136 of these sheets make the 68 mm stator stack of a six-pole servo motor; at 3,000 motors that is 408,000 a year. All sizes are about the motor's axis. The aluminium housing is bored to 84.0 mm, is heated to 150 °C to go on, and must still just grip at 110 °C. A 4 mm pin in it reaches in to a radius of 40.4 and stops the stack turning. The rotor is 46.8 mm across and needs at least 0.5 mm of air all round. The winding has 18 coil sides, each of 80 turns of 0.65 mm wire in a 0.25 mm liner, fed in by hand from the bore. The stack is skewed 20° on a fixture. Flux alternates at 170 Hz. Our press gives 45 t.

At 170 Hz plain sheet would run hot, so this is M400-50A, 0.5 mm thick and phosphate-coated to insulate each sheet from the next. A progressive die cuts about 1,060 mm of edge; at 470 MPa that is 250 kN, some 25 t.

The outside is 84.1 mm, 0.1 over the housing; at 110 °C about 0.01 of that is left, and the pin backs it up. The 48 mm bore leaves 0.6 mm of air. The 18 teeth have parallel flanks 4.2 mm apart, so the flux stays even along them, and about 6 mm of yoke lies behind the slots. Each slot has some 67 mm² for 26.5 mm² of copper, which hand winding can fill. The 2 mm mouth passes the wire.

Six notches, 4.3 wide and 1.8 deep, sit behind teeth, where they do not thin the yoke over a slot. They guide the skewing fixture, and one takes the pin with 0.2 mm below its end.

The part in CadQuery (millimetres):

```python
"""Stator lamination."""

import math
import cadquery as cq

STATOR_D = 84
STATOR_BORE = 48
SHEET_T = 0.5
SHRINK_FIT = 0.1
SLOTS, SLOT_MOUTH, TIP_T, SLOT_TOP_R, SLOT_FLOOR_R, TOOTH_W = 18, 2, 0.9, 25.6, 36, 4.2
NOTCHES = 6
NOTCH_W = 4.3
NOTCH_DEPTH = 1.8
NOTCH_ANGLE = 30


def slope(degrees):
    return math.tan(math.radians(degrees))


def slot_side(u):
    """Half the slot's width at radius u; the teeth have parallel flanks."""
    return u * slope(180 / SLOTS) - TOOTH_W / 2 / math.cos(math.pi / SLOTS)


def slot_corners():
    mouth, tip = SLOT_MOUTH / 2, STATOR_BORE / 2 + TIP_T
    side = [
        (tip - 2 * TIP_T, mouth),
        (tip, mouth),
        (SLOT_TOP_R, slot_side(SLOT_TOP_R)),
        (SLOT_FLOOR_R, slot_side(SLOT_FLOOR_R)),
    ]
    return [(x, -y) for x, y in side] + side[::-1]


slot = (
    cq.Workplane("XY")
    .polyline(slot_corners())
    .close()
    .extrude(SHEET_T)
    .edges("|Z and (not <X) and (not >X)")
    .fillet(0.3)
    .edges("|Z and >X")
    .fillet(2)
)

# for the skewing fixture and the stator pin
notches = (
    cq.Workplane("XY")
    .polarArray(STATOR_D / 2, NOTCH_ANGLE, 360, NOTCHES)
    .rect(2 * NOTCH_DEPTH, NOTCH_W)
    .extrude(SHEET_T)
    .edges("|Z")
    .fillet(0.4)
)

sheet = (
    cq.Workplane("XY")
    .circle((STATOR_D + SHRINK_FIT) / 2)
    .circle(STATOR_BORE / 2)
    .extrude(SHEET_T)
    .cut(notches)
)
for k in range(SLOTS):
    sheet = sheet.cut(slot.rotate((0, 0, 0), (0, 0, 1), k * 360 / SLOTS))

result = sheet
```
